This sliding half of a dog clutch couples a free-running gear to a 20 mm axle and carries up to 18 N m. Distances run from the gear's end face. The gear has 24 radial slots, 2.9 mm wide and 3.2 deep, between diameters of 42 and 54. A 6 x 6 key lies in the axle from 2 to 30 mm. An 8 mm crank pin, whose tip stays 21 mm from the axle's centre line, stands at 30 mm when engaged and moves to 34.3 mm to pull the clutch out. A spring, 31 mm across outside, pushes toward the gear with 30 N from 40.5 mm. Make 200 a year, for a greased, covered housing.

The sleeve must slide under a light spring, yet carry 18 N m through small teeth. I turn it from C45, mill the dogs and broach the keyway.

The 24 dogs are 2.5 mm wide and 3 mm high, so they drop into the slots with 0.4 mm of play. At a 24 mm mean radius the load is 750 N. If only three dogs bear, each 2.5 x 6 mm root sees 17 MPa in shear.

A 54 mm flange, 6 mm thick, gives the crank pin its face, 34.5 mm from the gear. That leaves 0.5 mm of air at the pin when engaged, so the spring alone seats the dogs. The pin's 4.3 mm of travel then draws the sleeve 3.8 mm, enough to clear them. Between flange and dogs the body is 36 mm across, 3 mm clear of the pin's tip.

The 20.08 mm bore guides over 40 mm, twice the axle's diameter, so a one-sided pull does not jam it.

CAD program (CadQuery, mm):

```python
"""Dog sleeve. z runs from its flange end toward the gear, whose end face lies at z = 40.5."""

import math
import cadquery as cq

FEATHER_WAY = (6.1, 12.9)
AXLE_D = 20
GEAR_Y = 22
DOGS = 24
DOG_RING = (42, 54)
DOG_H = 3
DOG_W = 2.5
SLEEVE_D = 36
SLEEVE_FLANGE = 6
THROW = 12.5
CRANK_PIN = 8
CRANK_PLAY = 0.5
CRANK_IN = 230
SLEEVE_Y = round(THROW * math.cos(math.radians(CRANK_IN))) - CRANK_PIN / 2 - CRANK_PLAY - SLEEVE_FLANGE


def keyway(width, top):
    """A broached keyway on the +x side of a bore along z."""
    return cq.Workplane("XY").box(top, width, 400).translate((top / 2, 0, 0))


def dog_pattern(width):
    """Radial bars across the clutch's ring."""
    return (
        cq.Workplane("XY", origin=(0, 0, DOG_SLEEVE_L))
        .polarArray(sum(DOG_RING) / 4, 0, 360, DOGS)
        .rect((DOG_RING[1] - DOG_RING[0]) / 2 + 1, width)
        .extrude(DOG_H)
    )


DOG_SLEEVE_L = GEAR_Y - SLEEVE_Y


def dog_sleeve_blank():
    top = DOG_SLEEVE_L + DOG_H
    bore = (AXLE_D + 0.08) / 2
    return (
        cq.Workplane("XZ")
        .polyline([
            (bore + 0.5, 0),
            (DOG_RING[1] / 2, 0),
            (DOG_RING[1] / 2, SLEEVE_FLANGE),
            (SLEEVE_D / 2, SLEEVE_FLANGE),
            (SLEEVE_D / 2, DOG_SLEEVE_L - 6),
            (DOG_RING[1] / 2, DOG_SLEEVE_L - 6),
            (DOG_RING[1] / 2, top),
            (DOG_RING[0] / 2, top),
            (DOG_RING[0] / 2, DOG_SLEEVE_L),
            (bore, DOG_SLEEVE_L),
            (bore, 0.5),
        ])
        .close()
        .revolve(360, (0, 0, 0), (0, 1, 0))
    )


gaps = (
    cq.Workplane("XY", origin=(0, 0, DOG_SLEEVE_L))
    .circle(DOG_RING[1])
    .extrude(DOG_H)
    .cut(dog_pattern(DOG_W))
)

result = dog_sleeve_blank().cut(gaps).cut(keyway(*FEATHER_WAY))
```
